Behind the charging flap of an electric delivery vehicle we need a recess that holds the inlet and the flap.

Origin: centre of the opening, x forward, z up, y inward from the panel's outer face.
- Panel: 4 mm plastic, opening 194 mm square with 26 mm corners. No screws may show outside.
- Inlet to GB/T 20234.2: 50 mm body, fixing holes on 56 x 56 mm. It reaches 42 mm forward of its mounting face and must end about 20 mm behind the panel's surface.
- Flap: 3 mm thick, outer face level with the panel. It turns on an upright 3 mm pin, 50 mm long, at x = 71, y = 6.5, through a knuckle 35.4 mm tall. It must stop at 90°.
- Flap magnet: at x = 5, z = -80, ending at y = 7. Provide for a matching 6 x 3 mm magnet.

A hand pushes the plug in with about 100 N. The frame is 435 mm behind the panel. Rain, -20 to 45 °C. 50 a year.

Recess, hinge, stop, catch and inlet seat all meet here, so one printed PA12 piece replaces a small assembly, and 50 a year do not pay for a mould.

The floor lies 62 mm in, which brings the inlet's front to 20 mm behind the surface. It is 4 mm thick to take the plug's push; the walls are 2.5 mm. Bosses behind the floor give the four inlet screws depth to cut their threads. A 51 mm hole passes the body.

A 3 mm flange, 199 x 230 mm, is bonded behind the panel, so nothing shows outside.

A rib rises from the floor under the hinge axis. Two eyes on it, 36 mm apart, hold the pin with 0.6 mm of play for the flap's knuckle, and the rib itself stops the flap at 90°. A slot in the upper wall lets the pin in.

One post holds the magnet, level with the flap's own. Another ends 0.5 mm behind the flap's far edge and supports it when someone leans on it. The pin and the magnet lie loose in their holes and are bonded in; unbonded, the pin would drop through the lower eye.

On a level lower wall without a drain, rain that gets past the flap could stand and freeze the flap shut. Between its corners the lower wall, still 2.5 mm thick, therefore falls 3 mm from the panel to the floor, about 3°, so that water runs away from the flap. It leaves through two 8 mm holes in that wall, close to the floor, at x = -60 and 60, y = 56, and drips down behind the panel.

The model, in FreeCAD:

```python
"""Charge bowl. The rib that carries the flap's pin is also its stop."""

import FreeCAD as App
import Part
from FreeCAD import Vector

BOND = 0.15  # adhesive line
SIDES = (-1, 1)  # both ways from the centre
Y = Vector(0, 1, 0)


def oblong(x0, x1, z0, z1, r, y, depth):
    box = block(x0, x1, y, y + depth, z0, z1)
    corners = [e for e in box.Edges if e.tangentAt(e.FirstParameter).cross(Y).Length < 1e-6]
    return box.makeFillet(r, corners)


def grid(dx, dy):
    return [(i * dx / 2, j * dy / 2) for i in SIDES for j in SIDES]


def block(x0, x1, y0, y1, z0, z1):
    return Part.makeBox(x1 - x0, y1 - y0, z1 - z0, Vector(x0, y0, z0))


def rod(start, end, d):
    way = Vector(*end) - Vector(*start)
    return Part.makeCylinder(d / 2, way.Length, Vector(*start), way)


def prism(points, half_width):
    """A (y, z) profile, extruded both ways along x."""
    corners = [Vector(-half_width, y, z) for y, z in points]
    face = Part.Face(Part.makePolygon(corners + corners[:1]))
    return face.extrude(Vector(2 * half_width, 0, 0))


WALL = 4
LAP = WALL + BOND
FLAP_W = 194
FLAP_PIN, BOWL_DEPTH, INLET_SCREWS = (FLAP_W / 2 - 26, 6.5), 62, grid(56, 56)
MAGNET_X, MAGNET_Z, FLAP_REST_X = 5, -80, -78  # 28 N on the flap's short end opens it
FALL, DRAINS, DRAIN_D = 3, [(s * 60, 56) for s in SIDES], 8  # the lower wall falls to two holes by the floor


def flap_square(half, y, r, depth):
    """y runs inward from the panel's outer face."""
    return oblong(-half, half, -half, half, r, y, depth)


(x, y), half = FLAP_PIN, FLAP_W / 2
foot, flat = -half - FALL, half - 27  # height of the lower wall at the floor, and half its width between the corners

part = oblong(-half - 2.5, half + 2.5, -half - 18, half + 18, 12, LAP, 3)
part = part.fuse(flap_square(half + 2.5, LAP, 28.5, BOWL_DEPTH + 4 - LAP)).removeSplitter()
lower_wall = prism([(LAP, -half), (LAP, -half - 2.5), (BOWL_DEPTH, foot - 2.5), (BOWL_DEPTH + 4, foot - 2.5), (BOWL_DEPTH + 4, -half)], flat + 2.5)
part = part.fuse(lower_wall).removeSplitter()
part = part.cut(flap_square(half, 0, 26, BOWL_DEPTH))
part = part.cut(prism([(LAP, -half), (BOWL_DEPTH, foot), (BOWL_DEPTH, 1 - half)], flat))  # the fall
part = part.cut(block(x - 1.8, x + 1.8, 0, y + 1.8, half - 1, half + 20))  # the pin's way in

added = [block(x - 3.2, x + 3.5, 12, BOWL_DEPTH, -25, 25)]
for z in (-25, 18):
    knuckle = block(x - 3.2, x + 3.2, y - 3.2, 12, z, z + 7)
    rounded = [e for e in knuckle.Edges if abs(e.CenterOfMass.y - (y - 3.2)) < 1e-6 and abs(e.CenterOfMass.z - (z + 3.5)) < 1e-6]
    knuckle = knuckle.makeFillet(3.1, rounded)
    added.append(knuckle.cut(rod((x, y, z - 1), (x, y, z + 8), 3.1)))
for u, v, tip in ((MAGNET_X, MAGNET_Z, 7), (FLAP_REST_X, 0, 3.5)):
    added.append(rod((u, tip, v), (u, BOWL_DEPTH, v), 10))
for u, v in INLET_SCREWS:
    added.append(rod((u, BOWL_DEPTH, v), (u, BOWL_DEPTH + 14, v), 11))
part = part.multiFuse(added).removeSplitter()

for u, v, y0, y1, d in [(MAGNET_X, MAGNET_Z, 7, 10, 6.2), (0, 0, 0, 99, 51), *[(*p, 0, 99, 3.8) for p in INLET_SCREWS]]:
    part = part.cut(rod((u, y0, v), (u, y1, v), d))
for u, v in DRAINS:
    part = part.cut(rod((u, v, foot - 5), (u, v, -half), DRAIN_D))

result = part.removeSplitter()
Part.show(result)
```
